- Outer side of a walking toy's foot; it joins the leg to two toe rods that reach in under the body.
- Datum: sole, middle of the foot's length, and the outer face.
- Leg: stands on top at height 6.5, at the middle.
- Ankle plate, 2.5 mm thick, on the outer face: 2.3 × 9.5 mm tapping screws at ±5 mm, height 3.25.
- Toe rods: hexagons 6.5 mm over the flats, ends against the inner face at ±45 mm, height 3.25. A 2.3 × 14 mm screw from outside pulls each one tight.
- Room: the other foot's rods come to within 24 mm of the outer face.
- Load: 1.7 N of robot on one foot, up to 20 N from a child's hand.
- Reusable in a set with 5 mm hole pitch.
- Needed: 100,000 a year.

ABS is moulded here because the bar is mostly holes, and it holds tapping screws well. The bar is 6.5 mm high, so it lies level with the rods and carries the leg at the right height. It is 95 mm long, 2.5 mm past each rod's centre.

A width of 7 mm suits both screws: the 9.5 mm one, less 2.5 mm of ankle plate, uses the full width, and the 14 mm one leaves 7 mm for the rod.

Nineteen through holes stand at 5 mm pitch. Seventeen are 1.8 mm and take tapping screws. The two end holes are 2.5 mm: their screws pass freely and so draw the rods against the bar. Sixteen blind holes lie between the others on the inner face.

The mould parts in the middle of the width, with 0.6° of draft each way, so neither face becomes noticeably narrower. Small nicks every 20 mm mark where the bar can be cut.

CAD program (FreeCAD, mm):

```python
"""Foot bar. Lies along x, z up; its inner face looks to +y. The origin is the bar's middle: 3.25 over the sole, 3.5 in from the outer face."""

import math
import FreeCAD as App
import Part
from FreeCAD import Vector

PITCH = 5  # of all rows of holes
PILOT_HOLE = 1.8
CLEAR_HOLE = 2.5
BLIND_HOLE, BLIND_DEPTH = 1.7, 3  # between the through holes, on the inner faces of legs and feet
DRAFT = 0.6
SLOPE = math.tan(math.radians(DRAFT))
FOOT_L, FOOT_W, FOOT_H, FOOT_EDGE_R = 95, 7, 6.5, 0.6
FOOT_HOLES = 19
FOOT_NICKS, NICK_PITCH, NICK_W = 5, 20, 0.6  # cutting marks across the bar
TOE_X = (FOOT_HOLES - 1) * PITCH / 2


def bar_section(y, inset):
    """Rounded rectangle across y, drawn in by inset all round."""
    x, z, r = FOOT_L / 2 - inset, FOOT_H / 2 - inset, FOOT_EDGE_R - inset
    k = r * (1 - math.sqrt(0.5))
    curves = [
        Part.LineSegment(Vector(r - x, y, -z), Vector(x - r, y, -z)),
        Part.Arc(Vector(x - r, y, -z), Vector(x - k, y, k - z), Vector(x, y, r - z)),
        Part.LineSegment(Vector(x, y, r - z), Vector(x, y, z - r)),
        Part.Arc(Vector(x, y, z - r), Vector(x - k, y, z - k), Vector(x - r, y, z)),
        Part.LineSegment(Vector(x - r, y, z), Vector(r - x, y, z)),
        Part.Arc(Vector(r - x, y, z), Vector(k - x, y, z - k), Vector(-x, y, z - r)),
        Part.LineSegment(Vector(-x, y, z - r), Vector(-x, y, r - z)),
        Part.Arc(Vector(-x, y, r - z), Vector(k - x, y, k - z), Vector(r - x, y, -z)),
    ]
    return Part.Wire([c.toShape() for c in curves])


def nick_section(x, y, z, r):
    """Square on its corner across y, r from middle to corner."""
    return Part.makePolygon([
        Vector(x + r, y, z),
        Vector(x, y, z + r),
        Vector(x - r, y, z),
        Vector(x, y, z - r),
        Vector(x + r, y, z),
    ])


half_w = FOOT_W / 2
taper = half_w * SLOPE

# drafted both ways from the middle, with chamfered ends
chamfer = FOOT_EDGE_R / 2
chamfer_y = half_w - chamfer * math.cos(math.radians(DRAFT))
chamfer_inset = chamfer_y * SLOPE
bar = Part.makeLoft([
    bar_section(-half_w, taper + chamfer),
    bar_section(-chamfer_y, chamfer_inset),
    bar_section(0, 0),
    bar_section(chamfer_y, chamfer_inset),
    bar_section(half_w, taper + chamfer),
], True, True)

cutters = []
for i in range(FOOT_HOLES):
    if i in (0, FOOT_HOLES - 1):  # the toe screws pass freely, and draw the rods tight
        r = CLEAR_HOLE / 2 - FOOT_W / 2 * SLOPE
    else:
        r = PILOT_HOLE / 2 - FOOT_W / 4 * SLOPE
    for side in (-1, 1):
        cutters.append(Part.makeCone(r, r + taper, half_w, Vector(i * PITCH - TOE_X, 0, 0), Vector(0, side, 0)))

for i in range(FOOT_NICKS):
    x = -PITCH / 2 + (i - (FOOT_NICKS - 1) / 2) * NICK_PITCH
    for z in (-FOOT_H / 2, FOOT_H / 2):
        end_r = NICK_W / 2 + taper * math.sqrt(2)
        cutters.append(Part.makeLoft([
            nick_section(x, -half_w, z, end_r),
            nick_section(x, 0, z, NICK_W / 2),
            nick_section(x, half_w, z, end_r),
        ], True, True))

blind_holes = FOOT_HOLES - 3
for i in range(blind_holes):
    x = (i - (blind_holes - 1) / 2) * PITCH
    cutters.append(Part.makeCone(BLIND_HOLE / 2, BLIND_HOLE / 2 - BLIND_DEPTH * SLOPE, BLIND_DEPTH,
                                 Vector(x, half_w, 0), Vector(0, -1, 0)))

result = bar.cut(cutters)
Part.show(result)
```
